This part keeps the propellers of a 63 g quadcopter off walls, and off the floor when it lands upside down. Datum: the floor, and the centre between the four motors.

It fixes to four arm-end rings, 42 mm to each side and 35.5 mm fore and aft. Each ring is 12.2 mm in diameter and 2 mm thick, underside at 9.8 mm, with its arm arriving from inboard. The motor and its foot take up 11 mm diameter. Propellers have a 27.5 mm radius and occupy heights from 22.9 to 28.9 mm. Those at the front right and rear left, as seen from ahead, turn clockwise seen from above and carry a dot; mark their corners with a dot too.

The camera lens, 10 mm in diameter, ends 44 mm ahead of centre at 28 mm height and looks up 12 degrees; keep its view open. The video antenna reaches 39 mm height, 24 mm ahead of centre. The battery, 24 mm wide and at 26 to 34 mm height, slides out at the rear; leave its way free. Everything must fit 165 x 150 x 55 mm.

Crashes bring up to 62 N from any side. Customers remove the part without tools. We need 30,000 a year.

One moulding in PA6-GF30 joins the four rings, so a blow on one corner reaches the others too. The mould parts at the rim.

The rim, 3.4 x 2.4 mm, runs 31.8 mm from each motor axis and leaves 2.6 mm to the blade tips. Two struts per motor pass almost 4 mm under the blades. Two hoops join at a crown 52.5 mm high, over the antenna. Inverted, the aircraft rests on crown and rim, and the blade tips stay about 2.2 mm off the floor. The hoops' feet stand 14.4 mm off the middle line, well to the sides of the lens.

The 62 N set the sections, for PA6-GF30 bears about 180 MPa dry and 110 MPa moist. Midway between two struts, a blow from the side bends the rim with about 250 Nmm. That would mean 250 MPa in a rim of 2.2 x 1.6 mm, and means about 65 in this one. Straight on a strut's end, the blow bends the strut with about 300 Nmm near the rim and 600 at the collar. Struts 1.9 mm deep at the rim and 3.2 at the collar would bear 250 and 200 MPa. These are 3.4 and 5 mm deep, on posts 2.4 mm thick, and bear at most 95.

On the crown, where the joined hoops are only 3 mm wide, the load makes up to 1,660 Nmm if their feet spread. Hoops 1.7 mm deep throughout would bear 400 MPa there even if their feet held firm. So they grow on their outer side, clear of the blades, from 1.7 mm in depth at the feet to 6 mm at the crown, which bears at most 97 MPa. The load also bends the four struts nearest the feet, each with at least 370 Nmm at its collar, which means 50 MPa.

These sections cost about 6 g more than the thinner ones and bring the aircraft to about 69 g. A sample must carry 62 N both on the rim and on the crown. As now laid, the battery's leads would run about 0.4 mm into the rim's lower edge at the rear; their designer is asked to lead them 0.8 mm lower, which clears it.

From above, midway between two struts and clear of the crown, the rim bears only about 25 N: 62 N would bend it with about 800 Nmm at each strut, which means 270 MPa. A rim and struts for that would add at least another 5 g, so the lead engineer must choose between that weight and a lower load from above.

Each collar sits on its ring with a ledge above and two hooks below. The 0.3 mm barbs have 45 degree backs, so a pull upward frees them. Slits beside each hook let it bend. The hooks are about 6 mm long, which means 1.1% strain at each fitting. PA6-GF30 bears about 2% once and 1.2% repeatedly; hooks 4 mm long would strain 2.6% and might crack. For that length the slits reach up to 15.4 mm and the collar to 17 mm. Repeated removal must still be tested, and so must their hold in a crash, because hooks of this length press with only about 30% of the force of 4 mm ones.

The part in build123d (millimetres):

```python
"""Guard."""

import functools
import math
from build123d import *

DRAFT = 1
SHUT_OFF = 3  # lean of an edge along which a mould's halves close on each other
GRIP = 0.1  # interference of a seat that a barb, hook or flange also holds
MOTOR_X, MOTOR_Y = 42, 35.5
ROTORS = {"front left": (-1, -1, 1, 44), "front right": (1, -1, -1, -43), "rear left": (-1, 1, -1, -52), "rear right": (1, 1, 1, 55)}
CUP_D = 9.5
FRAME_Z = 9.8
FRAME_T = 2
EYE_D = 12.2
FRAME_TOP = FRAME_Z + FRAME_T
DOT_D = 1.2
DOT_H = 0.35
STRUT_DOT_R = 12
RIM_Z, RIM_W, RIM_H, RIM_EDGE = 22.9, 3.4, 2.4, 0.6
LOBE_R, WAIST_R, DIP_R = 31.8, 8.9, 25.4  # to the middle of the rim's width
WAIST_X = MOTOR_X + math.sqrt((LOBE_R + WAIST_R) ** 2 - MOTOR_Y**2)  # centres of the hollow arcs between the lobes
DIP_Y = MOTOR_Y + math.sqrt((LOBE_R + DIP_R) ** 2 - MOTOR_X**2)
COLLAR_D, COLLAR_TOP, COLLAR_LEDGE_D, COLLAR_LEDGE_T = 14.4, 17, 11.4, 0.8
ARM_NOTCH_WAY, ARM_NOTCH = 194, 124  # where the arm leaves the collar, and the angle that it takes
HOOK_ANGLES, HOOK_ARC, HOOK_SLIT, HOOK_ROOT, HOOK_RELIEF = (80, 275), 26, 9, 15.4, 0.25  # each hook hangs on an arm between two slits
BARB, BARB_H = 0.3, 1.4  # its back slopes 45 degrees, so that a thumb lifts the collar off
STRUT_ANGLES, STRUT_W, STRUT_H, STRUT_ROOT_H = (-47, 109), 1.8, 3.4, 5  # deep all along: a blow on the rim bends the whole strut
STRUT_ROOT, STRUT_KNEE = (6.6, 13.3), (29.5, 18.15)  # radius, height
POST_W, POST_T = 3, 2.4
HOOP_W, HOOP_H, HOOP_CROWN_H, HOOP_EDGE, HOOP_FOOT_X = 2, 1.7, 6, 0.6, 14.4  # depth at the feet, and at the crown
HOOP = [(0.5, 0, 47.3), (1, 9, 47.2), (2.4, 17.5, 46.8), (4.8, 25.3, 45.9), (7.7, 31.8, 44.2), (10.9, 37.2, 41.7), (13.8, 41.8, 38.6), (15.7, 45.5, 35), (16.3, 48.4, 31.2),
        (15.7, 50.7, 27.4), (HOOP_FOOT_X, DIP_Y - math.sqrt(DIP_R**2 - HOOP_FOOT_X**2), RIM_Z)]  # crown to foot


def rounded(corners):
    """A flat outline through corners (x, y, radius)."""
    with BuildSketch() as outline:
        with BuildLine():
            Polyline(*[corner[:2] for corner in corners], close=True)
        make_face()
        for x, y, radius in corners:
            if radius:
                fillet(outline.vertices().sort_by_distance((x, y, 0))[0], radius)
    return outline.sketch


def lean(height, angle=DRAFT):
    return height * math.tan(math.radians(angle))


def handing_dot():
    with BuildPart() as dot:
        Cone(DOT_D / 4, DOT_D / 2, 2 * DOT_H)
    return dot.part


def hoop_path():
    return Edge.make_spline([Vector(point) for point in HOOP], tangents=[Vector(0, 1, 0), Vector(HOOP[-1]) - Vector(HOOP[-2])])


def guard_strut():
    """Rises from the collar along +x and turns up into the rim."""
    (r0, z0), (r1, z1) = STRUT_ROOT, STRUT_KNEE
    with BuildPart() as strut:
        with BuildSketch(Plane.XZ):
            add(rounded([(r0, z0 - STRUT_ROOT_H / 2, 0), (r1 + 0.7, z1 - STRUT_H / 2, 1), (r1 + 0.7, z1 + STRUT_H / 2, 0), (r0, z0 + STRUT_ROOT_H / 2, 0)]))
        extrude(amount=STRUT_W / 2, both=True)
        for radius, z, width in ((r1, z1 - 0.5, STRUT_W + 0.4), (LOBE_R - 0.3, RIM_Z, POST_W)):
            with BuildSketch(Plane.XY.offset(z)):
                with Locations((radius, 0)):
                    Rectangle(POST_T, width)
        loft(ruled=True)
    return strut.part


def collar_sector(angle, arc, inner, outer, foot, top):
    with BuildPart() as piece:
        with BuildSketch(Plane.XZ.rotated((0, 0, angle - arc / 2))):
            Polygon((inner, foot), (outer, foot), (outer, top), (inner, top), align=None)
        revolve(axis=Axis.Z, revolution_arc=arc)
    return piece.part


def hook_wedge(angle):
    """What lies between a hook's two slits: it narrows from the root to the barb."""
    with BuildPart() as wedge:
        for z in (FRAME_Z - BARB_H, HOOK_ROOT):
            apex = Vector(lean(HOOK_ROOT - z, SHUT_OFF) / math.sin(math.radians(HOOK_ARC / 2)), 0)
            with BuildSketch(Plane.XY.offset(z).rotated((0, 0, angle))):
                Polygon(apex, *[apex + Vector(COLLAR_D, 0).rotate(Axis.Z, way * HOOK_ARC / 2) for way in (-1, 1)], align=None)
        loft(ruled=True)
    return wedge.part


def hook_slits(angle):
    with BuildPart() as slits:
        add(collar_sector(angle, HOOK_ARC + 2 * HOOK_SLIT, CUP_D / 2, COLLAR_D / 2 + 1, FRAME_Z - BARB_H, HOOK_ROOT))
        add(hook_wedge(angle), mode=Mode.SUBTRACT)
    return slits.part


def guard_collar():
    """Sits on the arm's eye, grips its rim and hooks under it. The ledge is open above each hook."""
    seat, ledge, outer, waist = (EYE_D - GRIP) / 2, COLLAR_LEDGE_D / 2, COLLAR_D / 2, STRUT_ROOT[1]
    foot, arm, crest = outer - lean(waist - FRAME_Z), seat + HOOK_RELIEF, EYE_D / 2 - BARB
    with BuildPart() as collar:
        with BuildSketch(Plane.XZ):
            Polygon((seat, FRAME_Z), (foot, FRAME_Z), (outer, waist), (outer - 0.05, COLLAR_TOP), (seat + 0.1, COLLAR_TOP),
                    (seat, FRAME_TOP + COLLAR_LEDGE_T), (ledge, FRAME_TOP + COLLAR_LEDGE_T), (ledge, FRAME_TOP), (seat, FRAME_TOP), align=None)
        revolve(axis=Axis.Z)
        for angle in HOOK_ANGLES:
            add(collar_sector(angle, HOOK_ARC + 2 * HOOK_SLIT, CUP_D / 2, arm, FRAME_Z, COLLAR_TOP), mode=Mode.SUBTRACT)
            with BuildSketch(Plane.XZ.rotated((0, 0, angle - HOOK_ARC / 2))):
                Polygon((arm, FRAME_Z - BARB_H), (foot - 0.1, FRAME_Z - BARB_H), (foot, FRAME_Z), (arm, FRAME_Z + arm - EYE_D / 2), (crest, FRAME_Z - BARB), (crest, FRAME_Z - BARB - 0.1), align=None)
            revolve(axis=Axis.Z, revolution_arc=HOOK_ARC)
            add(hook_slits(angle), mode=Mode.SUBTRACT)
        with BuildSketch(Plane.XY.offset(FRAME_Z)):
            Polygon((0, 0), *[Vector(2 * COLLAR_D, 0).rotate(Axis.Z, ARM_NOTCH_WAY + k * ARM_NOTCH / 2) for k in (-1, 0, 1)], align=None)
        extrude(amount=FRAME_T, mode=Mode.SUBTRACT)
    return collar.part


@functools.cache
def make_guard():
    """Rim, struts, collars and the two roll hoops, in one moulding."""
    motor, waist, dip = Vector(MOTOR_X, MOTOR_Y, RIM_Z), Vector(WAIST_X, 0, RIM_Z), Vector(0, DIP_Y, RIM_Z)
    start = waist - Vector(WAIST_R, 0)
    with BuildPart() as guard:
        with BuildLine() as rim:
            into = TangentArc(start, motor + (waist - motor).normalized() * LOBE_R, tangent=(0, 1, 0))
            lobe = TangentArc(into @ 1, motor + (dip - motor).normalized() * LOBE_R, tangent=into % 1)
            TangentArc(lobe @ 1, dip - Vector(0, DIP_R), tangent=lobe % 1)
        with BuildSketch(Plane(start, x_dir=(1, 0, 0), z_dir=(0, 1, 0))):
            RectangleRounded(RIM_W, RIM_H, RIM_EDGE)
        sweep(path=rim.wire())
        path = hoop_path()
        for step in range(21):
            way = path % (step / 20)
            depth = HOOP_CROWN_H + (HOOP_H - HOOP_CROWN_H) * step / 20
            with BuildSketch(Plane(path @ (step / 20), x_dir=way.cross(Vector(0, 0, 1)), z_dir=way)):
                with Locations((0, (HOOP_H - depth) / 2)):  # it deepens on its outer side only
                    RectangleRounded(HOOP_W, depth, HOOP_EDGE)
        loft()
        split(bisect_by=Plane.YZ)
        with Locations((MOTOR_X, MOTOR_Y)):
            add(guard_collar())
            for angle in STRUT_ANGLES:
                add(guard_strut(), rotation=(0, 0, angle))
        mirror(about=Plane.YZ)
        mirror(about=Plane.XZ)
        (r0, z0), (r1, z1) = STRUT_ROOT, STRUT_KNEE
        under = z0 - STRUT_ROOT_H / 2 + (z1 - z0 + (STRUT_ROOT_H - STRUT_H) / 2) * (STRUT_DOT_R - r0) / (r1 - r0)
        dot = Vector(MOTOR_X, MOTOR_Y) + Vector(STRUT_DOT_R, 0, under).rotate(Axis.Z, STRUT_ANGLES[0])
        with Locations(*[(side * dot.X, end * dot.Y, dot.Z) for side, end, turn, _ in ROTORS.values() if turn < 0]):
            add(handing_dot())
    return guard.part


result = make_guard()
```
